To set where an air slide stops, a setter moves collars along its two hardened 12.66 mm guide shafts and locks them by hand tool at any point, without marking the shaft. Each backs a urethane pad, 32.5 mm across and 7.2 mm thick, and takes a 750 N knock along the shaft. From the shaft's axis, the machine's mounting face is 19 mm away and the cylinder beside it 23.8 mm; the tool must reach the lock from the side opposite that face. At four per slide, 4,000 are wanted a year.

A set screw could mark the hardened shaft or slip on it, so the collar is slit and drawn shut round it by one tangential #6-32 screw.

It is turned from free-cutting steel and blackened. The outside is 31.75 mm, which backs nearly all of the pad and stays 3 mm clear of the machine. The 9 mm height leaves 1.3 mm on each side of the screw head's 6.35 mm counterbore.

The bore is 12.675 mm, so the open collar slides by hand. The 1 mm slit runs on past the bore and leaves a hinge 3.4 mm thick.

At 2.6 N m the screw pulls with 2.6 / (0.2 x 0.00351) = 3.7 kN. It lies 24.7 mm from the hinge and the shaft 14.2 mm, so the bore is pressed with 6.4 kN. With friction of 0.15 on two sides that holds 1.9 kN, less what bends the hinge. This is to be tested.

A shallow V groove marks the face that is true to the bore.

CAD program (CadQuery, mm):

```python
"""Stop collar."""

import cadquery as cq

NO_6_D = 3.51
COLLAR_SCREW_CLEAR, COLLAR_SCREW_CBORE = 3.8, 6.35
CLAMP_BORE = 12.675  # 0.499 in
MOUTH = 0.4  # lead-in at the mouths of holes
COLLAR_D, COLLAR_H, COLLAR_CHAMFER = 31.75, 9, 0.6
COLLAR_SLIT, COLLAR_RELIEF = 1, 12.5  # the slit runs on past the bore as a hinge
COLLAR_SCREW_Y, COLLAR_SCREW_SEAT = 10.5, 4.2
COLLAR_MARK_D, COLLAR_MARK_DEPTH = 22, 0.3  # V groove that marks the true face


def half_section(*points):
    """The half section of a round piece, from (diameter, z) points."""
    return cq.Workplane("XZ").polyline([(d / 2, z) for d, z in points]).close()


collar = (
    cq.Workplane("XY")
    .circle(COLLAR_D / 2)
    .circle(CLAMP_BORE / 2)
    .extrude(COLLAR_H)
    .edges("%CIRCLE")
    .edges(cq.selectors.RadiusNthSelector(-1))
    .chamfer(COLLAR_CHAMFER)
    .edges("%CIRCLE")
    .edges(cq.selectors.RadiusNthSelector(0))
    .chamfer(MOUTH)
)

mark = half_section(
    (COLLAR_MARK_D - 2 * COLLAR_MARK_DEPTH, 0),
    (COLLAR_MARK_D + 2 * COLLAR_MARK_DEPTH, 0),
    (COLLAR_MARK_D, COLLAR_MARK_DEPTH),
).revolve(360, (0, 0, 0), (0, 1, 0))

screw_plane = cq.Workplane("YZ", origin=(0, -COLLAR_SCREW_Y, COLLAR_H / 2))
thread = screw_plane.circle(NO_6_D / 2).extrude(COLLAR_D)
clearance = screw_plane.circle(COLLAR_SCREW_CLEAR / 2).extrude(-COLLAR_D)
seat = (
    screw_plane.workplane(offset=-COLLAR_SCREW_SEAT)
    .circle(COLLAR_SCREW_CBORE / 2)
    .extrude(-COLLAR_D)
)

slit = (
    cq.Workplane("XY")
    .box(COLLAR_SLIT, COLLAR_D, COLLAR_H, centered=(True, False, False))
    .translate((0, COLLAR_RELIEF - COLLAR_D, 0))
)

result = collar.cut(mark).cut(thread).cut(clearance).cut(seat).cut(slit)
```
